Behind the thin plastic nose of a firefighting robot, a support holds the face plate with the driving camera.

Datum: the deck's top at its front edge.
- The nose's inner face leans back by 7° and meets deck level 19 mm ahead of the edge.
- Two M6 threads in the deck lie 41 mm behind the edge, 50 to either side of the middle.
- Measured up the nose's face from deck level, M5 screws for the face plate come at 80 mm (±66) and 168 mm (±50).
- The camera's axis is at 142 mm. Its nut, 53 mm across corners, must tighten directly on the face plate.
- Air slots lie round 90 mm, up to 38 to either side.
- The face plate narrows from 164 wide to 126 at its top, and the support must stay hidden behind it.

It should bear a 200 N push at the top. 100 a year.

A plain angle does this: a foot on the deck and an upright that lies flat against the nose, so the screws clamp the plastic between two metal faces. It is laser-cut from 4 mm S235 and bent once, 7° past square.

The foot runs on past the deck's edge to meet the nose. The upright is 152 wide, and its upper corners are cut off at a slant to stay behind the narrowing face plate. The slants start 90 mm up, where the plate is still 2 mm wider on each side, and run to top corners 118 mm apart. If they started only at 131 mm, the upright would stand out beside the plate from 104 to 156 mm, by up to 5 mm on each side.

A push of 200 N at the top, 177 mm up, bends the foot by 35 N m. Beside the two screw holes 139 × 4 mm are left, which makes about 95 MPa.

A 54 mm hole lets the camera's nut through to the face plate. Two 30 mm holes let air pass behind the slots. The four face screws have 5.5 mm holes, behind which nuts are welded, since nobody can hold a loose nut there once the nose is on.

The model, in FreeCAD:

```python
"""Hood stay. x points forward and z up; the datum, the deck's top at its front edge, lies at x = 556, z = 502."""

import FreeCAD as App
import Part
from FreeCAD import Vector
from math import cos, radians, sin, tan

CLEAR = {3: 3.4, 4: 4.5, 5: 5.5, 6: 6.6, 8: 9, 10: 11, 12: 13.5, 16: 18}
HULL_TOP = 478
GASKET_T = 4
DECK_T = 20
DECK_TOP = HULL_TOP + GASKET_T + DECK_T
SKIN_T = 4.5


def wall(heading, draft):
    return Vector(cos(radians(heading)), sin(radians(heading)), tan(radians(draft))).normalize()


HOOD_FACE = (Vector(572, 0, 560), wall(0, 7))
BOW_T = 4
FACE_PLATE = (164, 126, 112)
FACE_MIDDLE = 66
FACE_SCREWS = [(-66, -44), (66, -44), (-50, 44), (50, 44)]
CAMERA_UP = 18
VENT_DOWN = 34
HOOD_STAY_SCREWS = [(515, -50), (515, 50)]
Z = Vector(0, 0, 1)


def pos(x, y, z=0):
    return App.Placement(Vector(x, y, z), App.Rotation())


def drill(part, places, d, reach):
    """Through holes, only so far as reach to either side of each place."""
    hole = Part.makeCylinder(d / 2, 2 * reach, Vector(0, 0, -reach))
    return part.cut([hole.transformed(place.toMatrix()) for place in places])


def on_facet(facet):
    """A place on a facet whose z faces outward and whose x is level."""
    origin, n = facet
    across = Z.cross(n)
    return App.Placement(origin, App.Rotation(across, n.cross(across), n, "ZXY"))


FACE_PLACE = on_facet(HOOD_FACE) * pos(0, FACE_MIDDLE)
CAMERA_HOLE, VENT_HOLES = 54, [(x, -VENT_DOWN) for x in (-20, 20)]


def face_holes(part, screw, reach):
    part = drill(part, [FACE_PLACE * pos(0, CAMERA_UP)], CAMERA_HOLE, reach)
    part = drill(part, [FACE_PLACE * pos(*p) for p in VENT_HOLES], 30, reach)
    return drill(part, [FACE_PLACE * pos(*p) for p in FACE_SCREWS], screw, reach)


def bent_sheet(start, foot, top, t, r, half_width):
    """A sheet bent up at foot, leaning back 7 degrees; t is its thickness and r the inner radius."""
    side = Vector(0, -half_width, 0)
    centre = Vector(foot - (r + t) * tan(radians((90 + 7) / 2)), 0, DECK_TOP + r + t) + side

    def on_bend(angle, radius):
        return centre + Vector(cos(radians(angle)), 0, sin(radians(angle))) * radius

    outer = [on_bend(a, r + t) for a in (-90, (7 - 90) / 2, 7)]
    inner = [on_bend(a, r) for a in (7, (7 - 90) / 2, -90)]
    near_start = Vector(start, 0, DECK_TOP) + side
    far_start = near_start + Z * t
    near_top = top + side
    far_top = near_top - HOOD_FACE[1] * t
    section = Part.Wire([
        Part.makeLine(near_start, outer[0]),
        Part.Arc(*outer).toShape(),
        Part.makeLine(outer[2], near_top),
        Part.makeLine(near_top, far_top),
        Part.makeLine(far_top, inner[0]),
        Part.Arc(*inner).toShape(),
        Part.makeLine(inner[2], far_start),
        Part.makeLine(far_start, near_start),
    ])
    return Part.Face(section).extrude(Vector(0, 2 * half_width, 0))


def make_hood_stay():
    top, low = [FACE_PLACE.multVec(Vector(0, v, -SKIN_T)) for v in (FACE_PLATE[2] / 2 - 2, -FACE_MIDDLE - 20)]
    foot = low.x + (low.z - DECK_TOP) * tan(radians(7))
    stay = bent_sheet(HOOD_STAY_SCREWS[0][0] - 14, foot, top, BOW_T, BOW_T, FACE_PLATE[0] / 2 - 6)
    for s in (-1, 1):
        corner = [(s * (FACE_PLATE[0] / 2), -65), (s * (FACE_PLATE[1] / 2 - 6), 65), (s * 100, 65)]  # meets the upright's side 90 above the deck, inside the face plate's edge
        points = [Vector(x, y, -12) for x, y in corner]
        cutter = Part.Face(Part.makePolygon(points + points[:1])).extrude(Vector(0, 0, 24))
        stay = stay.cut(cutter.transformed(FACE_PLACE.toMatrix()))
    stay = face_holes(stay, CLEAR[5], 12)
    return drill(stay, [pos(*p, DECK_TOP) for p in HOOD_STAY_SCREWS], CLEAR[6], 6)


result = make_hood_stay()
Part.show(result)
```
